A paddle that stirs stiff food hangs from this shaft. Heights count from the gearbox's underside, positive upward. The shaft runs in two 8 mm bronze bushes, at 0.6 to 8.6 and 36 to 44, and through an 8 mm lip seal at -5 to -1. Between the bushes it carries a steel wheel with a 10 mm bore, from 8.6 to 15.6, whose lower face rests on the lower bush. The paddle's stem has an 8.1 mm socket, open at -18 and closed at -54, and must lock at that one depth. Its M5 side screw, at -43, ends in a 3.9 mm dog behind a 45° cone. The paddle is taken off for washing. Torque reaches 2.1 N m, with 26 N sideways 170 mm below the lower bush. Hot water and steam reach the lower end; 3,000 a year.

Steam and washing-up call for stainless, and the amount of turning and drilling makes it free-cutting 303. The journals are ground to 7.97 mm, for the bushes and the seal's lip.

The wheel presses onto a knurled seat of 10.04 mm. A 12 mm collar above it ends 0.5 mm under the upper bush. Wheel and collar together hold the shaft both ways, so it needs no circlips.

A flat about 1 mm deep runs from the lower end up to -10. It shows 8 mm above the stem, so the user can line up the side screw, and it leads the dog to a 4.1 mm cross hole. The hole's 90° countersink takes the screw's cone, which removes the play. The dog can enter only when the shaft touches the socket's floor, so there is one working height.

Where the flat begins, above the stem, the side force bends the shaft to 26 N × 155 mm / 41 mm³, or about 100 MPa.

The part in FreeCAD (millimetres):

```python
"""Output shaft. The seat is knurled for the wheel, and the collar keeps the upper bush in."""

import FreeCAD as App
import Part
from FreeCAD import Vector
from math import radians, tan

PLATE_Z = 226.5
FEET_H = 1.5
CASE_H = 38
WHEEL_Z = [(28.5, 31.5), (23.5, 27), (17, 22), (8.6, 15.6)]
END_PLAY = 0.5
PRESS_FIT = 0.04
SHAFT_D, SHAFT_SEAT, COLLAR_D, RUN_FIT, SHAFT_END, SHAFT_EDGE = 8, 10, 12, 0.03, -54, 0.5  # ground journals
FLAT_Y, FLAT_TOP, CROSS_HOLE, CENTRE_DEPTH = -3, -10, 4.1, 2
BUSH_L = 8
COUPLING_Z = 185
COUPLING_D = 5
DRIVE_Z = PLATE_Z + FEET_H
TOP_BUSH_Z = CASE_H - 2
COLLAR_Z, SHAFT_TOP = TOP_BUSH_Z - END_PLAY, TOP_BUSH_Z + BUSH_L - 2 * END_PLAY
SEAT_Z = WHEEL_Z[3][0] + END_PLAY
SHAFT_STEPS = [(SHAFT_D - RUN_FIT, SHAFT_END, SEAT_Z), (SHAFT_SEAT + PRESS_FIT, SEAT_Z, WHEEL_Z[3][1]), (COLLAR_D, WHEEL_Z[3][1], COLLAR_Z), (SHAFT_D - RUN_FIT, COLLAR_Z, SHAFT_TOP)]

steps = [Part.makeCylinder(d / 2, high - low, Vector(0, 0, low)) for d, low, high in SHAFT_STEPS]
shaft = steps[0].multiFuse(steps[1:])
end_edges = [
    e for e in shaft.Edges
    if e.BoundBox.ZMax < SHAFT_END + 0.1 or e.BoundBox.ZMin > SHAFT_TOP - 0.1
]
shaft = shaft.makeChamfer(SHAFT_EDGE, end_edges)

# centre hole
centre = Part.makeCone(CENTRE_DEPTH * tan(radians(30)), 0, CENTRE_DEPTH, Vector(0, 0, SHAFT_END))
shaft = shaft.cut(centre)

# The flat shows above the stem, and leads the coupling screw's dog to the cross hole
flat = Part.makeBox(
    SHAFT_D, SHAFT_D, FLAT_TOP - SHAFT_END, Vector(-SHAFT_D / 2, FLAT_Y - SHAFT_D, SHAFT_END)
)
hole_pos = Vector(0, FLAT_Y, COUPLING_Z - DRIVE_Z)
hole = Part.makeCylinder(CROSS_HOLE / 2, SHAFT_D, hole_pos, Vector(0, 1, 0))
countersink = Part.makeCone(COUPLING_D / 2, 0, COUPLING_D / 2, hole_pos, Vector(0, 1, 0))
shaft = shaft.cut(flat).cut(hole.fuse(countersink))

result = shaft
Part.show(result)
```
